Holder for a mower's blade motor; it slides 40 mm up and down to set the cutting height. Datum: the motor's axis and mounting face (0, up positive; y toward the tail).

- Motor: 44 mm across, 72 mm high, shaft down, with a 22 mm spigot 3.5 mm long and four M3 on a 31 mm circle. Its face must be sealed.
- Two ball bushes, 15 x 45 mm, at x ±52, y 38, from +55.5 to +100.5. Circlips sit 5 mm from each end.
- A cam's helical edge at x -47.2, y -18.5 carries the weight, 11 N; at the top setting it is at +79.
- Bellows: its cuff grips a 64 mm cylinder from -4 to +3.
- Guard: flat top at -5.2, four 3.9 mm screws on a 54 mm circle, in line with x and y.
- At the lowest setting a fixed ring, 106 mm across, reaches +75. Every 60° from the x axis it has an ear, 13 mm wide, out to radius 62 mm.
- Load: 132 N backward at -15.
- Wet below, dry inside. 100,000 a year.

The 132 N acts 93 mm below the middle of the bushes, which makes 12 N m, or 6 N m for each guide. So stiffness between cup and guides decides the shape, and I choose glass-filled nylon.

The cup is 64 mm across with a 2.8 mm wall and a 4 mm floor. A groove in the floor holds an O-ring outside the motor's screws, so their holes cannot leak. Blind bosses take the guard's screws, and four low feet meet the guard.

At the top a 3 mm deck reaches out to two sleeves, bored 15 mm and 32.6 mm long, so that each just fits between its circlips. Webs 2.4 mm thick, above and below the deck, tie the sleeves to the cup and to each other. The lower ones stop at +75.5, just clear of the fixed ring.

A ribbed arm carries a round-ended pin, 6 mm across, that rides on the cam. The sleeves are moulded 0.5 mm small, then bored to 15 H7 in one setting so that both bushes run parallel; a drill would follow the moulded holes.

CAD program (build123d, mm):

```python
"""Motor cup, about the motor's axis. Heights count from the ground, at the top setting: the motor's mounting face, the brief's 0, is at z = 88."""

import math
from build123d import *

DRAFT = 1.0
CORE_DRAFT = 0.55
BIG = dict(d=3.9, length=13, pilot=3.0, clear=4.4, boss=8.5)  # thread-forming housing screw
CUTTER = (0, 70)
CUT_HIGH, CUT_LOW = 60, 20
LIFT = CUT_HIGH - CUT_LOW
DIAL = (-64, 45)
DIAL_MARKS = 5
DIAL_TURN = 360 * (DIAL_MARKS - 1) / DIAL_MARKS
CUP_R, CUP_WALL, CUP_Z, CUP_TOP = 32, 2.8, 84, 176
GUIDE_AT = (52, 38)
YOKE_WEB, YOKE_WEB_Z = 2.4, (163.5, 182)  # the webs that tie the sleeves to the cup and to each other
BUSH = (15, 45)
BUSH_Z = 143.5
BUSH_GROOVE = (5, 1.1)  # from each end, width
SLEEVE_Z = (BUSH_Z + sum(BUSH_GROOVE) + 0.1, BUSH_Z + BUSH[1] - sum(BUSH_GROOVE) - 0.1)
CAM_R = 18
CAM_HIGH = 167
CAM_LEAD = LIFT * 360 / DIAL_TURN
FOLLOWER_R = 3
BLADE_MOTOR_PCD = 31
MOTOR_RING, MOTOR_GROOVE = (37, 2), (2.7, 1.5)  # seals the motor's face: bore, cord; its groove: width, depth
CUP_FOOT, CUP_FOOT_H = (6.4, 11, 3.1), 1.2  # the guard is screwed against these
GUARD_SCREW_R = 27


def lean(depth, angle=DRAFT):
    """What a drafted face loses over its depth."""
    return abs(depth) * math.tan(math.radians(angle))


def both(points):
    """Each place and its mirror image across the centre line."""
    return [(side * p[0], *p[1:]) for p in points for side in ((1, -1) if p[0] else (1,))]


def around(r, count, start=0, at=(0, 0)):
    turns = [math.radians(start + 360 * k / count) for k in range(count)]
    return [(at[0] + r * math.cos(a), at[1] + r * math.sin(a)) for a in turns]


def outline(points, corner=0, plane=Plane.XY):
    """A polygon on a plane; corner is one radius, or one for each point."""
    face = Face(Wire.make_polygon([(*p, 0) for p in points]))
    for point, r in zip(points, corner if isinstance(corner, (list, tuple)) else [corner] * len(points)):
        if r:
            face = face.fillet_2d(r, [face.vertices().sort_by_distance((*point, 0))[0]])
    return plane * face


def oblong(size, z=0, at=(0, 0), grow=0):
    """A rectangle (width, length, corner) with round corners, at height z."""
    w, l = size[0] / 2 + grow, size[1] / 2 + grow
    return Pos(*at[:2], z) * outline([(-w, -l), (w, -l), (w, l), (-w, l)], max(size[2] + grow, 0.3))


def stack(*faces):
    """A solid that runs straight from each outline to the next."""
    return Solid.make_loft([f.outer_wire() for f in faces], ruled=True)


def slab(size, z0, z1, at=(0, 0), grow=0, draft=DRAFT):
    """An oblong block that has its size at z0 and narrows toward z1."""
    return stack(oblong(size, z0, at, grow), oblong(size, z1, at, grow - lean(z1 - z0, draft)))


def peg(d, z0, z1, at=(0, 0), draft=CORE_DRAFT):
    """A round boss or hole that is d across at z0 and narrows toward z1."""
    plane = Plane((*at[:2], z0), z_dir=(0, 0, z1 - z0), x_dir=(1, 0, 0))
    if not draft:
        return Solid.make_cylinder(d / 2, abs(z1 - z0), plane)
    return Solid.make_cone(d / 2, d / 2 - lean(z1 - z0, draft), abs(z1 - z0), plane)


def rod(d, z0, z1, at=(0, 0)):
    return peg(d, z0, z1, at, 0)


def section(points):
    """A half section (r, z) to revolve about z."""
    return outline(points, plane=Plane.XZ)


def boss(screw, foot, root, at):
    """A drafted screw boss with its mouth at foot."""
    return peg(screw["boss"], foot, root, at, -CORE_DRAFT)


def pilot(screw, foot, way, at, depth=None):
    """The blind hole in which a screw forms its thread; way is 1 for up, -1 for down."""
    return peg(screw["pilot"] + 0.15, foot, foot + way * (depth or screw["length"]), at)


def web(start, end, thick, root, tip):
    """A straight wall between two places, that has its thickness at the height of its tip and grows toward its root."""
    run = Vector(end) - Vector(start)
    turn = math.degrees(math.atan2(run.Y, run.X))
    return Pos(Vector(start) + run / 2) * Rot(0, 0, turn) * slab((run.length, thick, 0.4), tip, root, draft=-CORE_DRAFT)


def shifted(points, by):
    return [(x + by[0], y + by[1]) for x, y in points]


CAM_TOWARD = math.degrees(math.atan2(CUTTER[1] - DIAL[1], CUTTER[0] - DIAL[0]))
FOLLOWER_AT = shifted(around(CAM_R, 1, CAM_TOWARD, DIAL), (-CUTTER[0], -CUTTER[1]))[0]
FOLLOWER_Z = CAM_HIGH + FOLLOWER_R * math.hypot(1, CAM_LEAD / (2 * math.pi * CAM_R)) + 0.02
GUARD_SCREWS, BLADE_MOTOR_SCREWS = around(GUARD_SCREW_R, 4), around(BLADE_MOTOR_PCD / 2, 4, 45)
CUP_FLOOR, GUARD_TOP = CUP_Z + 4, CUP_Z - CUP_FOOT_H
CUP_SPRUE = (0, -16)


def cup_feet():
    return [Rot(0, 0, 90 * k) * slab(CUP_FOOT, CUP_Z + 1, GUARD_TOP, (GUARD_SCREW_R, 0)) for k in range(len(GUARD_SCREWS))]


def yoke_webs():
    """Walls below and above the yoke: three from each sleeve to the cup, and one from sleeve to sleeve."""
    (x, y), walls = GUIDE_AT, []
    for side in (1, -1):
        walls += [((side * (x + 6), y - 6), (side * (CUP_R - 2), -9)), ((side * (x - 4), y - 3), (side * (CUP_R - 9), 17))]
    walls.append(((-x, y + 6), (x, y + 6)))
    walls += [((side * (x - 4), y + 5), (side * 4, CUP_R - 1)) for side in (1, -1)]
    return [web(*ends, YOKE_WEB, CUP_TOP - 1, tip) for ends in walls for tip in YOKE_WEB_Z]


deck, sleeves, bush = CUP_TOP - 3, both([GUIDE_AT]), BUSH[0]
x, y = GUIDE_AT
yoke = outline([(0, -CUP_R - 24), (x + 23, y + 12), (-x - 23, y + 12)], [CUP_R + 3, 11.5, 11.5], Plane.XY.offset(deck))
reach = math.hypot(*FOLLOWER_AT)
with BuildPart() as cup:
    add(peg(2 * CUP_R, CUP_Z, CUP_TOP, draft=-CORE_DRAFT))
    extrude(yoke, 3, dir=(0, 0, 1))
    add(Rot(0, 0, CAM_TOWARD + 180) * slab((reach - 22, 7.6, 3.7), CUP_TOP, deck, (reach / 2 + 14.7, 0)))
    add(Rot(0, 0, CAM_TOWARD + 180) * slab((reach - 28, 2.4, 1), CUP_TOP, CUP_TOP + 7, (reach / 2 + 16, 0)))
    add([peg(2 * FOLLOWER_R, FOLLOWER_Z, deck + 1, FOLLOWER_AT, -DRAFT), Pos(*FOLLOWER_AT, FOLLOWER_Z) * Solid.make_sphere(FOLLOWER_R, angle2=0)])
    add([peg(bush + 5.4, deck + 1, end, at) for at in sleeves for end in SLEEVE_Z])
    add(yoke_webs())
    add(peg(2 * (CUP_R - CUP_WALL), CUP_FLOOR, CUP_TOP + 8, draft=-CORE_DRAFT), mode=Mode.SUBTRACT)
    add([boss(BIG, CUP_Z + 14, CUP_Z + 1, at) for at in GUARD_SCREWS])
    add([*cup_feet(), peg(5, CUP_Z + 1, GUARD_TOP, CUP_SPRUE)])
    groove, (wide, deep) = sum(MOTOR_RING) / 2, MOTOR_GROOVE
    revolve(section([(groove - wide / 2, CUP_FLOOR), (groove + wide / 2, CUP_FLOOR), (groove + wide / 2 - 0.05, CUP_FLOOR - deep), (groove - wide / 2 + 0.05, CUP_FLOOR - deep)]), Axis.Z, mode=Mode.SUBTRACT)
    add([pilot(BIG, GUARD_TOP, 1, at, 12.5) for at in GUARD_SCREWS] + [rod(3.3, CUP_Z, CUP_FLOOR, at) for at in BLADE_MOTOR_SCREWS] + [rod(22.2, CUP_Z, CUP_FLOOR)], mode=Mode.SUBTRACT)
    add([rod(bush, *SLEEVE_Z, at) + peg(bush + 1, SLEEVE_Z[1], SLEEVE_Z[1] - 1, at, 45) for at in sleeves], mode=Mode.SUBTRACT)

result = cup.part
```
